Below the raised rear beam of a student robot lies its battery, and this screen keeps 97 mm softballs away from it. It is fixed to the beam's flat rear face, which runs 12.7 mm down from a datum 127.3 mm above the floor and has holes for No. 8-32 screws 6.35 mm below the datum, 44.45 and 133.35 mm to each side of the middle. About 54 mm below the datum a corner of the battery stands 4 mm behind that face, the bumper's top is 77 mm below the datum, and the robot's length limit leaves 33 mm behind the face; balls and other robots will knock it, indoors, and 2,000 are needed a year.

A screen that gets knocked should give and spring back, so it is 1 mm polypropylene. It is cut on a steel-rule die and bent hot over a form.

The top strip is 15 mm deep, so the bend lies just below the beam's 12.7 mm face and the strip sits flat on it. Four 4.5 mm holes match the beam's.

Hanging straight down, the sheet would foul the battery's corner. It leans back 17° instead, which puts its inner face about 12 mm behind the beam at that depth, some 8 mm clear. The skirt ends 63 mm below the datum, and the 14 mm left above the bumper is far too small for a ball. It is 292 mm wide, enough for the outer screws. A tab 16 mm wide runs 27 mm further down at each end; there the sheet stands 23 mm behind the face, inside the limit.

CAD program (CadQuery, mm):

```python
"""Apron. x runs along the beam, y down from its top, z rearward."""

import math

import cadquery as cq

SIDES = (-1, 1)
PITCH = 12.7
HALF = PITCH / 2
SCREW_CLEAR = 4.5
SOFT_T, SOFT_R = 1, 1.5
APRON_W, APRON_STRIP, APRON_DROP, APRON_LEAN, APRON_TAB = 292, 15, 49, 17, (16, 27)
APRON_SCREWS = [s * k * PITCH for s in SIDES for k in (3.5, 10.5)]


def apron_skirt():
    half, (tab_w, tab_l) = APRON_W / 2, APRON_TAB
    side = [(half, 0), (half, APRON_DROP + tab_l), (half - tab_w, APRON_DROP + tab_l), (half - tab_w, APRON_DROP)]
    return side + [(-x, y) for x, y in reversed(side)]


strip = (
    cq.Workplane("XY")
    .moveTo(0, APRON_STRIP / 2)
    .rect(APRON_W, APRON_STRIP)
    .pushPoints([(x, HALF) for x in APRON_SCREWS])
    .circle(SCREW_CLEAR / 2)
    .extrude(SOFT_T)
)

bend_r = SOFT_T + SOFT_R
bend = (
    cq.Workplane("XZ", origin=(0, APRON_STRIP, 0))
    .moveTo(0, SOFT_T / 2)
    .rect(APRON_W, SOFT_T)
    .revolve(APRON_LEAN, (0, bend_r), (1, bend_r))
)

lean_sin, lean_cos = math.sin(math.radians(APRON_LEAN)), math.cos(math.radians(APRON_LEAN))
skirt_plane = cq.Plane(
    origin=(0, APRON_STRIP + bend_r * lean_sin, bend_r * (1 - lean_cos)),
    xDir=(1, 0, 0),
    normal=(0, -lean_sin, lean_cos),
)
skirt = cq.Workplane(skirt_plane).polyline(apron_skirt()).close().extrude(SOFT_T)

result = strip.union(bend).union(skirt)
```
